A 16.5 t stationary jaw crusher stands on a foundation over a conveyor. This part carries one of its two side walls and takes three of its anchors. Positions are from the wall's rear end and its outer face.

- Wall above: S355, 2260 mm long and 50 mm thick.
- Anchors: M36, at 325, 1085 and 1845 mm forward, 90 mm outside the wall.
- Four upright braces, 40 mm thick, stand on it at 50, 750, 1515 and 2210 mm forward and reach 152 mm out from the wall.
- Rock falls past the wall's inner face, and nothing may project beyond that face.
- Load: half the weight, 16 500 kg × 9.81 / 2 = 81 kN, with shaking at 250 rpm.
- The underside must lie flat on the foundation once the frame is complete.
- Outdoors, in dust and rain. 40 a year.

The wall needs a broad, flat foot with room for anchor nuts beside it. I flame cut it from S355 plate, which welds to the wall and needs no tooling for 40 a year.

It runs the wall's full 2260 mm and is 180 mm wide, so the weight presses on the foundation with only 81 000 N / (2260 × 180) mm² = 0.2 MPa. The inner edge stops under the middle of the wall. That keeps it out of the falling rock, and leaves a corner under the wall for the inner weld.

The outer edge lies 155 mm outside the wall. It covers the braces and leaves 44 mm of steel beyond each anchor hole. The holes are 42 mm, because anchors set in concrete are never exactly in place, and this gives an M36 3 mm each way.

Welding the wall and braces on pulls a long plate crooked. So it is cut thick, and its sole is milled in the welded frame, which leaves 40 mm.

CAD program (CadQuery, mm):

```python
"""Near foot flange."""

import cadquery as cq

FRONT = 1515
REAR = -745
PLATE_T = 40
FOOT_IN, FOOT_OUT = 525, 705
ANCHOR_X, ANCHOR_Y, ANCHOR_D = (-420, 340, 1100), 640, 42     # for M36 anchor bolts


def make_near_foot_flange():
    """x = 0 is 745 forward of the wall's rear end, y = 0 is its inner edge, z = 0 its milled sole.

    +x is forward and -y outward; the wall's outer face is at y = -25.
    FOOT_IN, FOOT_OUT and ANCHOR_Y are distances from the crusher's middle.
    """
    return (
        cq.Workplane("XY")
        .moveTo(REAR, FOOT_IN - FOOT_OUT)
        .rect(FRONT - REAR, FOOT_OUT - FOOT_IN, centered=False)
        .extrude(PLATE_T)
        .pushPoints([(x, FOOT_IN - ANCHOR_Y) for x in ANCHOR_X])
        .circle(ANCHOR_D / 2)
        .cutThruAll()
    )


result = make_near_foot_flange()
```
